- Holds a 24 kg battery down on a vehicle's steel floor, and stops it from sliding lengthwise. Two are used; 400 a year.
- Battery: 230 mm along the vehicle, 310 mm across, 225 mm high, standing on the floor plate.
- On its top, terminals and handles leave a free lane on each side, from 40 to 105 mm off the centreline.
- A foam pad goes between strap and battery: 30 mm wide, 4 mm thick when squeezed.
- The floor plate is 6.35 mm thick and can be tapped. Screws must be reachable from above, beside the battery.
- Hardest stop: 4.2 m/s² with the vehicle empty, so 100 N lengthwise for the pair.
- Dry indoor use; the battery is taken out now and then.

Flat bar bent into a hat shape does this with no welding. The strap is 31.75 × 3 mm S235, zinc-plated, and fits the free lane on the battery's top.

Inside, it is 234 mm long and 229 mm high. The height is battery plus squeezed pad, so the screws pull the feet flat on the floor and the foam sets the clamping force. The 2 mm gap at each end lets the strap drop over the battery.

In the hardest stop each strap takes 50 N. Acting at half the battery's height on one leg alone, that is 5.6 N m, or 118 MPa in the leg and up to 148 MPa across the screw hole; the second leg and the friction under the battery lower it.

The feet reach 26 mm out from the inside of the legs. Each has one M6 hole, 19 mm from the battery's side, where a key comes straight down.

The part in CadQuery (millimetres):

```python
"""Battery strap."""

import cadquery as cq

battery = (310, 230, 225)
strap_w = 31.75
strap_t = 3
strap_r = 4.5
strap_foot = 26
strap_pad = (30, 200, 4)  # squeezed from 6
strap_half, strap_h = battery[1] / 2 + 2, battery[2] + strap_pad[2]
strap_bolt_y = battery[1] / 2 + strap_t + 16
CLEARANCE = {3: 3.4, 4: 4.5, 5: 5.5, 6: 6.6, 8: 9, 10: 11, 12: 13.5}

half = strap_half
inside = [(-half - strap_foot, 0), (-half, 0), (-half, strap_h), (half, strap_h), (half, 0), (half + strap_foot, 0)]
outside = [
    (half + strap_foot, strap_t),
    (half + strap_t, strap_t),
    (half + strap_t, strap_h + strap_t),
    (-half - strap_t, strap_h + strap_t),
    (-half - strap_t, strap_t),
    (-half - strap_foot, strap_t),
]

strap = cq.Workplane("YZ").polyline(inside + outside).close().extrude(strap_w / 2, both=True)

# inner, then outer radii of the bends
strap = strap.edges("|X").edges("not (<Z or >Z or <Y or >Y)").fillet(strap_r)
strap = strap.edges("|X").edges("(<Z or >Z) exc (<Y or >Y)").fillet(strap_r + strap_t)

bolt_holes = (
    cq.Workplane("XY")
    .pushPoints([(0, strap_bolt_y), (0, -strap_bolt_y)])
    .circle(CLEARANCE[6] / 2)
    .extrude(5)
)

result = strap.cut(bolt_holes)
```
